This piece turns on a robot's foot and carries its arm. Datum: the vertical axis, at the slewing reducer's case face.

- Slewing reducer: Ø284 pilot, sixteen M12 on Ø316. Above it, a Ø100 bearing at 46 to 56 mm and a Ø85 seal.
- Slewing motor: 128 behind, 72 up; Ø114 pilot, four M12 on Ø200, Ø85 seal.
- Shoulder axis: 245 ahead, 350 up. Reducer face 70 to the far side, Ø284 pilot, sixteen M12 on Ø304; motor plate 130 out, Ø100 pilot, four M8 on Ø212.
- Balancer bracket: four M16, 174 to the near side, below a point 292 ahead and 158 up.
- Fork brackets: both sides, 174 out, 170 fore and aft, 50 up.
- Stop pins: one Ø32, 204 ahead, underneath; two Ø50 on 208 radius round the shoulder.
- Home pins, Ø8: one upright, 150 behind and 105 to the far side; one along the shoulder axis, 54 ahead of it and 178 above.
- Cable guards and clips on top.

Peak torque is 7,400 N·m at the shoulder, 3,900 slewing. 1,500 a year.

Two large reducers at right angles, a motor and a balancer must hold their places on one stiff piece. I cast it in ductile iron, in sand, lying on its side. A weldment would need thick rings, bosses and ribs at every one of these seats.

A round platform closes the slewing reducer from above. From its far side rises a cheek that ends in a Ø340 ring round the shoulder reducer. The cheek narrows outward, and pockets with a rib between them lighten its inner side. The shoulder motor lies in a recess in that ring, so it stands out less. Beams fore and aft carry the fork brackets and balancer, and the front one is hollowed from below.

Walls without draft would tear the sand as the pattern leaves it, so the platform's top and underside, the beams, the bosses for the shoulder's stop and home pins and the walls of the cheek's pockets lean at least 1° along the draw. The cheek bars a draw to the far side, so the platform's top and the front beam taper from it to the near side: 5 mm over the beam's 297 mm. At the near end that leaves over 6 mm of iron round the balancer bracket's M16 threads. A thicker beam would come nearer the lower arm, which clears it by 12 mm at the end of its travel. The rear beam tapers both ways from the middle, by 3 mm over 177 mm. The ring is widest just inside the cheek; if it narrowed all the way from the reducer's face, its rim would lean back by 1 mm. The cores that hollow the front beam also shape the slewing stop's boss, which has no draft. Milling takes 3 to 8 mm off the platform's top.

The sixteen shoulder screws hold by friction: 16 × 60 kN × 0.15 × 0.152 m = 22 kN·m, three times the peak. Their threads are 26 mm deep. Both reducer pilots are bored to H7, and the casting is milled from four sides.

The model, in build123d:

```python
"""Head. x points ahead, y to the far side, and z up from the underside of the robot's foot: the brief's datum is at z = 190."""

import math
from collections import namedtuple
from functools import cache
from build123d import *

MIDDLE = [(0, 0)]
Seat = namedtuple("Seat", "d top floor at cored fit", defaults=(MIDDLE, 0, False))  # round recess; a fit has a lead-in
Pad = namedtuple("Pad", "w h top floor at r", defaults=(MIDDLE, 11))  # flat or pocket with round corners
Drilled = namedtuple("Drilled", "d top floor at", defaults=(MIDDLE,))
Reamed = namedtuple("Reamed", "d top floor at", defaults=(MIDDLE,))
Tapped = namedtuple("Tapped", "d top floor at pitch", defaults=(MIDDLE, None))
Countersunk = namedtuple("Countersunk", "d top floor at head")
Groove = namedtuple("Groove", "inner outer top floor at", defaults=(MIDDLE,))  # undercut ring; inner 0: in a bore
Spigot = namedtuple("Spigot", "inner outer top floor at", defaults=(MIDDLE,))  # the ring cut away round a pilot, which has a lead-in
GROUND = 0.025
HOBBED = 0.06
Teeth = namedtuple("Teeth", "module count start end backlash", defaults=(HOBBED,))
Motor = namedtuple("Motor", "square corner pilot circle screw flange stator brake encoder cap shaft reach key socket")
Stop = namedtuple("Stop", "d depth stand")  # plain pin that bottoms in its seat
PITCH = {3: 0.5, 4: 0.7, 5: 0.8, 6: 1, 8: 1.25, 10: 1.5, 12: 1.75, 16: 2, 20: 2.5}
LEAD_IN = 0.5
STOCK = 3
DRAFT = 2
SAND_DRAFT = 1  # least draft of the walls that run along y, the pattern's draw
SNUG = 0.01  # interference of the bearing's seat (N7)


def polar(r, angle, at=(0, 0)):
    return at[0] + r * math.cos(math.radians(angle)), at[1] + r * math.sin(math.radians(angle))


def circle_of(count, d, start=0, at=(0, 0)):
    return [polar(d / 2, start + 360 * k / count, at) for k in range(count)]


def about(at, points):
    return [(at[0] + p[0], at[1] + p[1], *p[2:]) for p in points]


SHOULDER = (245, 540)
LIMITS = {"S": (-180, 180), "L": (-90, 135), "U": (-161, 80), "R": (-360, 360), "B": (-125, 125), "T": (-360, 360)}
HOME_D = 8
BIG_CLAMP, SMALL_CLAMP, LEAD_CLAMP = 34, 18, 14  # bores
CLAMP_FEET = {BIG_CLAMP: 62, SMALL_CLAMP: 38, LEAD_CLAMP: 38}


def clamp_holes(bore, at, across):
    return circle_of(2, CLAMP_FEET[bore], across, at)


SMALL_STOP, LARGE_STOP = Stop(32, 42, 36), Stop(50, 56, 46)
BUFFERS = {"L": (LARGE_STOP, 84), "U": (SMALL_STOP, 50)}  # pin, and the diameter of its sleeve
OVERRUN = 1  # degrees from the end of the range to the buffer


def stop_angle(axis, r):
    """The angle between a pin and its buffer at the end of the range."""
    stop, sleeve = BUFFERS[axis]
    return 2 * math.degrees(math.asin((stop.d + sleeve) / (4 * r))) + OVERRUN


S_MOTOR = Motor(180, 226, 114, 200, 12, 16, 102, 138, 162, 84, 28, 26, 8, 23)  # the lower arm clears it with the rear buffer squeezed to half
S_HOME = [(-150, 105)]
DOG_R = 204
DOG_BOSS = 80
DECK_Z, PLATFORM_D, PLATFORM_TOP = 190, 352, 262
S_SEAL_Z = 249
TUBE_SEAL_Z = 252
S_CASE_BOLTS = circle_of(16, 316, 11.25)
S_BEARING = (236, 246)  # the centre gear is supplied apart, and takes its upper bearing on the bench; the lower one is the reducer's
S_CENTRE_TEETH, S_PINION_TEETH = Teeth(2, 98, 219, 231, GROUND), Teeth(2, 30, 31, 44, GROUND)
S_MOTOR_AT = (-S_CENTRE_TEETH.module * (S_CENTRE_TEETH.count + S_PINION_TEETH.count) / 2, 0)
L_RING_Y = 70
L_PLATE_Y = 130
L_CASE_BOLTS = (16, 304, 11.25)
L_PLATE_BOLTS, L_GREASE = (4, 212, 0), circle_of(2, 210, 108)
RING_D, RING_OUT, RECESS_D = 340, 204, 264
CHEEK = {94: [(-108, 204, 30), (210, 204, 120), (384, 262, 70), (392, 698, 150), (30, 636, 260), (-108, 512, 160)],
         130: [(-96, 208, 30), (210, 208, 120), (380, 265, 70), (388, 693, 148), (33, 630, 260), (-98, 508, 160)],
         164: [(-44, 222, 40), (208, 222, 120), (368, 276, 70), (376, 680, 142), (56, 606, 240), (-50, 494, 150)],
         192: [(52, 296, 50), (200, 296, 100), (334, 334, 66), (342, 640, 120), (112, 560, 150), (52, 476, 100)]}
CHEEK_POCKETS = [([(-86, 284, 20), (150, 284, 14), (150, 356, 10), (-86, 356, 10)],  # outlines of mouth and floor
                  [(-44, 285, 20), (149, 285, 14), (149, 355, 10), (-44, 355, 10)]),
                 ([(-86, 370, 10), (152, 370, 4), (62, 440, 90), (58, 606, 10), (-86, 490, 100)],
                  [(-44, 371, 10), (149, 371, 4), (61, 439, 90), (57, 603, 10), (-44, 489, 100)])]
CHEEK_FRONT_POCKET = [(172, 300, 10), (352, 300, 10), (352, 352, 10), (172, 352, 10)]
# The front beam at its far end, under the cheek; the draft takes 5 off each side by the near end
BEAM = [(115, 191), (205, 191, 33), (339, 234, 15), (339, 268, 13), (322, 285, 13), (214, 285, 33), (189, 263, 27), (115, 263)]
BEAM_POCKETS = [([(216, -140, 10), (320, -140, 10), (320, 106, 10), (216, 106, 10)], 264),  # outline (x, y), ceiling
                ([(138, -140, 6), (230, -140), (230, -26), (186, -26, 8)], 244), ([(186, 26, 8), (230, 26), (230, 134, 8), (140, 134, 6)], 244)]
REAR_BEAM = [(-225, 217, 11), (-119, 217, 11), (-119, 269), (-225, 269)]  # at its middle; the draft takes 3 off each side by the ends
FORK_X, FORK_Y, FORK_Z, FORK_BOLT = 170, 174, 240, 35
FORK_BOLTS = [(side * FORK_X + u, FORK_Z) for side in (-1, 1) for u in (-FORK_BOLT, FORK_BOLT)]
NOSE_BOLTS = [(244, 263), (244, 228), (284, 239), (316, 263)]
L_STOP_R, L_HOME, L_HOME_Y = 208, (54, 178), (76, 112)
L_BUFFERS = [polar(L_STOP_R, 90 - limit - side * stop_angle("L", L_STOP_R), SHOULDER) for side, limit in zip((-1, 1), LIMITS["L"])]
HEAD_CLAMP, HEAD_CLIP = (-172, -131), (-172, 135)
SIDE_GUARD_BOLTS, CENTRE_GUARD_BOLTS, S_GREASE = [(10, -150), (70, -140)], [(54, -70), (106, -70)], [(-16, 72), (112, -50)]
HEAD_CUTS = {
    "-Z": [Seat(364, DECK_Z - 3 * STOCK, DECK_Z, cored=270), Seat(284, DECK_Z, 216, cored=270, fit=True), Seat(DOG_BOSS + 8, DECK_Z - STOCK, DECK_Z, [(DOG_R, 0)]),
           Seat(100 - SNUG, S_BEARING[0] - 1, S_BEARING[1], cored=62, fit=True), Seat(94, S_BEARING[1], S_BEARING[1] + 1.5, cored=62),
           Tapped(12, DECK_Z, DECK_Z + 28, S_CASE_BOLTS), Seat(SMALL_STOP.d, DECK_Z, DECK_Z + SMALL_STOP.depth, [(DOG_R, 0)], fit=True)],
    "+Z": [Pad(302, 308, PLATFORM_TOP + 4 * STOCK, PLATFORM_TOP, [(-149, -62)], 32), Pad(196, 230, PLATFORM_TOP + 4 * STOCK, PLATFORM_TOP, [(38, -135)], 32),
           Pad(186, 190, PLATFORM_TOP + 4 * STOCK, PLATFORM_TOP, [(-207, 120)], 32), Seat(106, PLATFORM_TOP + 4 * STOCK, PLATFORM_TOP, cored=64),
           Seat(114, PLATFORM_TOP, PLATFORM_TOP - 5, [S_MOTOR_AT], fit=True), Seat(85, PLATFORM_TOP - 5, S_SEAL_Z, [S_MOTOR_AT], fit=True),
           Reamed(HOME_D, PLATFORM_TOP, 218, S_HOME), Seat(74, S_SEAL_Z, 243, [S_MOTOR_AT]),
           Seat(68, 244, 216, [S_MOTOR_AT]), Seat(85, PLATFORM_TOP, TUBE_SEAL_Z, cored=64, fit=True), Seat(74, TUBE_SEAL_Z, 242, cored=64),
           Tapped(12, PLATFORM_TOP, PLATFORM_TOP - 17, circle_of(4, S_MOTOR.circle, 45, S_MOTOR_AT)), Tapped(10, PLATFORM_TOP, 242, S_GREASE, 1),
           Tapped(6, PLATFORM_TOP, PLATFORM_TOP - 12, SIDE_GUARD_BOLTS + CENTRE_GUARD_BOLTS + clamp_holes(BIG_CLAMP, HEAD_CLAMP, 90) + clamp_holes(LEAD_CLAMP, HEAD_CLIP, 90))],
    "-Y": [Pad(640, 200, -FORK_Y - STOCK, -FORK_Y, [(57, 200)], 41), Seat(346, L_RING_Y - STOCK, L_RING_Y, [SHOULDER], 266),
           Seat(284, L_RING_Y, 91, [SHOULDER], 266, True), Tapped(12, L_RING_Y, L_RING_Y + 26, circle_of(*L_CASE_BOLTS, SHOULDER)),
           Tapped(12, -FORK_Y, -FORK_Y + 23, FORK_BOLTS), Tapped(16, -FORK_Y, -FORK_Y + 23, NOSE_BOLTS),
           Seat(88, L_RING_Y - STOCK, L_RING_Y, L_BUFFERS), Seat(LARGE_STOP.d, L_RING_Y, L_RING_Y + LARGE_STOP.depth, L_BUFFERS, fit=True),
           Reamed(HOME_D, L_HOME_Y[0], L_HOME_Y[1] + 1, about(SHOULDER, [L_HOME]))],
    "+Y": [Seat(246, L_PLATE_Y + STOCK, L_PLATE_Y, [SHOULDER], 90), Seat(100, L_PLATE_Y, 108, [SHOULDER], 90, True),
           Pad(124, 56, FORK_Y + 6 * STOCK, FORK_Y, [(side * FORK_X, FORK_Z) for side in (-1, 1)]), Tapped(12, FORK_Y, FORK_Y - 23, FORK_BOLTS),
           Tapped(8, L_PLATE_Y, L_PLATE_Y - 12, circle_of(*L_PLATE_BOLTS, SHOULDER)),
           Drilled(8, L_PLATE_Y, 108, [(SHOULDER[0] + u, SHOULDER[1] - v) for u, v in L_GREASE])]}


def spot(side, at, level):
    """The point at that level of a side's axis."""
    k = "XYZ".index(side[-1])
    return Vector(*at[:k], level, *at[k:])


def way(side):
    return spot(side, (0, 0), -1 if side[0] == "-" else 1)


def facing(side, level=0, at=(0, 0)):
    """A place whose z axis points to that side."""
    return Location(Plane(spot(side, at, level), x_dir=(0, 1, 0) if side[1] == "X" else (1, 0, 0), z_dir=way(side)))


def across(axis, level=0):
    return {"X": Plane.YZ.offset(level), "Y": Plane.XZ.offset(-level), "Z": Plane.XY.offset(level)}[axis]


def outline(points, plane=Plane.XY):
    """A polygon; a third number rounds that corner."""
    with BuildSketch(plane) as sketch:
        Polygon(*[p[:2] for p in points], align=None)
        for p in points:
            if len(p) > 2:
                fillet(sketch.vertices().sort_by_distance((*p[:2], 0))[0], p[2])
    return sketch.sketch


def discs(d, at=MIDDLE, plane=Plane.XY, bore=0):
    with BuildSketch(plane) as sketch:
        with Locations(*at):
            Circle(d / 2)
            if bore:
                Circle(bore / 2, mode=Mode.SUBTRACT)
    return sketch.sketch


def panels(w, h, r=0, at=MIDDLE, plane=Plane.XY):
    with BuildSketch(plane) as sketch:
        with Locations(*at):
            if 2 * r == min(w, h):
                SlotOverall(max(w, h), 2 * r, rotation=90 * (h > w))
            elif r:
                RectangleRounded(w, h, r)
            else:
                Rectangle(w, h)
    return sketch.sketch


def pitch_of(thread):
    return thread.pitch or PITCH[thread.d]


def edge_ring(r, size):
    """What a chamfer takes off the end of a pilot."""
    with BuildPart() as part:
        revolve(outline([(r - size, 0), (r + size, 0), (r + size, -2 * size)], Plane.XZ), Axis.Z)
    return part.part


def machine(cuts):
    """Cuts a table of features into the part that is being built."""
    for side, features in cuts.items():
        down = -way(side)
        for f in features:
            mouth, depth = across(side[1], f.top), abs(f.top - f.floor)
            if isinstance(f, Pad):
                shape = panels(f.w, f.h, f.r, f.at, mouth)
            elif isinstance(f, (Groove, Spigot)):
                shape = discs(f.outer, f.at, mouth, f.inner)
            else:
                shape = discs(f.d, f.at, mouth)
            extrude(shape, depth, dir=down, mode=Mode.SUBTRACT)
            if isinstance(f, Tapped):
                extrude(discs(f.d - pitch_of(f), f.at, mouth), depth + 2 * pitch_of(f), dir=down, mode=Mode.SUBTRACT)
            if isinstance(f, Countersunk) or isinstance(f, Seat) and f.fit:
                edge = LEAD_IN if isinstance(f, Seat) else (f.head - f.d) / 2
                with Locations(*[facing(side, f.top, at) for at in f.at]):
                    Cone(f.d / 2 - LEAD_IN, f.d / 2 + edge, edge + LEAD_IN, align=(Align.CENTER, Align.CENTER, Align.MAX), mode=Mode.SUBTRACT)
            if isinstance(f, Spigot):
                with Locations(*[facing(side, f.top, at) for at in f.at]):
                    add(edge_ring(f.inner / 2, 2 * LEAD_IN), mode=Mode.SUBTRACT)


def drafted(shape, height, edge=0, draft=DRAFT):
    """A drafted slab on a sketch, with its far edge rounded; a negative height goes behind the sketch."""
    plane = Plane(shape.face().center(), z_dir=shape.face().normal_at())
    with BuildPart() as part:
        extrude(shape.face().moved(plane.location.inverse()), abs(height), taper=draft)
        if edge:
            fillet(part.faces().sort_by(Axis.Z)[-1].edges(), edge)
        if height < 0:
            mirror(about=Plane.XY, mode=Mode.REPLACE)
    return part.part.moved(plane.location)


def platform_skin():
    """The round platform: its top falls from the cheek to the near side, and its underside rises both ways from the middle."""
    r = PLATFORM_D / 2
    fall = r * math.tan(math.radians(SAND_DRAFT))
    low, high = DECK_Z - STOCK, PLATFORM_TOP + STOCK
    with BuildPart() as part:
        extrude(outline([(-r, low), (0, low - fall), (r, low), (r, high + 2 * fall), (-r, high)], across("X", -r)), 2 * r)
        revolve(outline([(0, low - 9), (r - 4, low - 9), (r - 4, high + 9, 17), (0, high + 9)], Plane.XZ), Axis.Z, mode=Mode.INTERSECT)
    return part.part


@cache
def head_skin():
    r, x, z = RING_D / 2, *SHOULDER
    with BuildPart() as part:
        loft([outline(points, across("Y", y)) for y, points in CHEEK.items()])
        revolve(outline([(x, L_RING_Y - STOCK), (x + r, L_RING_Y - STOCK), (x + r + 1, 100), (x + r - 3, 150, 60), (x + r - 20, RING_OUT, 10), (x, RING_OUT)], across("Z", z)), Axis((x, 0, z), (0, 1, 0)))
        for pocket in CHEEK_POCKETS:
            loft([outline(points, across("Y", y)) for y, points in zip((90, 146), pocket)], mode=Mode.SUBTRACT)
        add(drafted(outline(CHEEK_FRONT_POCKET, across("Y", 90)), -56, 4), mode=Mode.SUBTRACT)  # no deeper than the stop's boss
        add(platform_skin())
        # bosses for the reducer's screws, drawn out along y so that none locks in the sand
        extrude(panels(18, 40, 9, [polar(PLATFORM_D / 2 - 7, a, (0, 11)) for a in (214, 236, 259, 281, 304)], across("Z", DECK_Z - STOCK)), 44)
        add(drafted(outline(BEAM, across("Y", 120)), 120 + FORK_Y + STOCK, draft=SAND_DRAFT))
        for side in (-1, 1):
            add(drafted(outline(REAR_BEAM, across("Y")), side * (FORK_Y + STOCK), draft=SAND_DRAFT))
        add(drafted(panels(113, 49, 13, [(FORK_X, FORK_Z)], across("Y", 100)), 100 - FORK_Y - STOCK, draft=SAND_DRAFT))
        for at in L_BUFFERS:
            add(drafted(discs(85, [at], across("Y", L_RING_Y + 77)), 77 + STOCK, draft=SAND_DRAFT))
        add(drafted(panels(30, 58, 15, [(x + L_HOME[0], z + L_HOME[1] - 14)], across("Y", L_HOME_Y[1])), L_HOME_Y[1] - L_HOME_Y[0], draft=SAND_DRAFT))
        # gear chambers, motor recess and the pockets under the beams
        revolve(outline([(x, 60), (x + 134, 60), (x + 133, 110, 4), (x + 45, 110), (x + 46, L_PLATE_Y + STOCK), (x + RECESS_D / 2 - 4, L_PLATE_Y + STOCK, 4),
                         (x + RECESS_D / 2 + 4, RING_OUT + 5), (x, RING_OUT + 5)], across("Z", z)), Axis((x, 0, z), (0, 1, 0)), mode=Mode.SUBTRACT)
        revolve(outline([(0, 180), (135, 180), (135, 244, 6), (64, 244, 3), (62, S_BEARING[0] - 1), (47, S_BEARING[0] - 1), (47, 243), (32, 243), (32, 270), (0, 270)],
                        Plane.XZ), Axis.Z, mode=Mode.SUBTRACT)
        for pocket, ceiling in BEAM_POCKETS:
            extrude(outline(pocket, across("Z", 180)), ceiling - 180, mode=Mode.SUBTRACT)
        extrude(discs(DOG_BOSS, [(DOG_R, 0)], across("Z", DECK_Z - STOCK)), 70)
    return part.part


skin = head_skin()
hollow = None
cuts = HEAD_CUTS
holes = None

with BuildPart() as part:
    add(skin)
    if hollow:
        add(hollow, mode=Mode.SUBTRACT)
    machine(cuts)
    machine(holes or {})

result = part.part
```
